The gas cooler of a vacuum furnace has a rolled steel wall 736.6 mm across, 6.35 mm thick and 390 mm long, and a hoop round it is to keep it round while two duct pipes and a dished head are welded on. The pipes, 165.1 mm across, enter at opposite sides, and the head joins 225 mm from their axis; the hoop may lie anywhere from 90 to 170 mm from that axis, clear of the pipes' welds and of two hose clips. It stays on the vessel, outside the vacuum, in a heat-treating shop, and 12 are needed a year.

The hoop has only to stiffen the wall between the duct openings and the head, so it is a strip of plate, rolled flat round the vessel, closed by a weld and welded to the wall. S235 is enough, as the hoop holds no pressure, and it takes the same paint as the vessel.

It is 9.5 mm thick and 25.4 mm wide. Welded to the wall, it makes a section 15.9 mm thick, and stiffness against bending rises with the cube of that: (15.9 / 6.35)³ = 16 times the plain wall over the hoop's width.

It lies from 128 to 153 mm from the ducts' axis. That leaves 45 mm to the edge of the openings and 72 mm to the head's joint, so a torch reaches both.

The bore is the vessel's outside diameter, 736.6 mm. The outer edges are broken by 0.25 mm before painting.

The model, in build123d:

```python
"""Cooler band; z runs along the vessel's axis toward the head, from the hoop's edge that lies 128 mm from the ducts' axis."""

from build123d import *

T10 = 9.53
EDGE_BREAK = 0.25  # cut edges that a hand meets are brushed off so far
COOLER_D = 736.6
CUT = Mode.SUBTRACT


def ring(outer, inner, z0, z1, mode=Mode.ADD, place=Location()):
    with BuildSketch(Plane(place * Pos(0, 0, z0))) as section:
        Circle(outer / 2)
        Circle(inner / 2, mode=CUT)
    extrude(section.sketch, z1 - z0, mode=mode)


def break_rims(piece):
    """Breaks the outer edges of the lowest and the highest face."""
    faces = piece.faces().filter_by(Plane.XY).sort_by(Axis.Z)
    chamfer(faces[0].outer_wire().edges() + faces[-1].outer_wire().edges(), EDGE_BREAK)


with BuildPart() as band:
    ring(COOLER_D + 2 * T10, COOLER_D, 0, 25.4)
    break_rims(band)

result = band.part
```
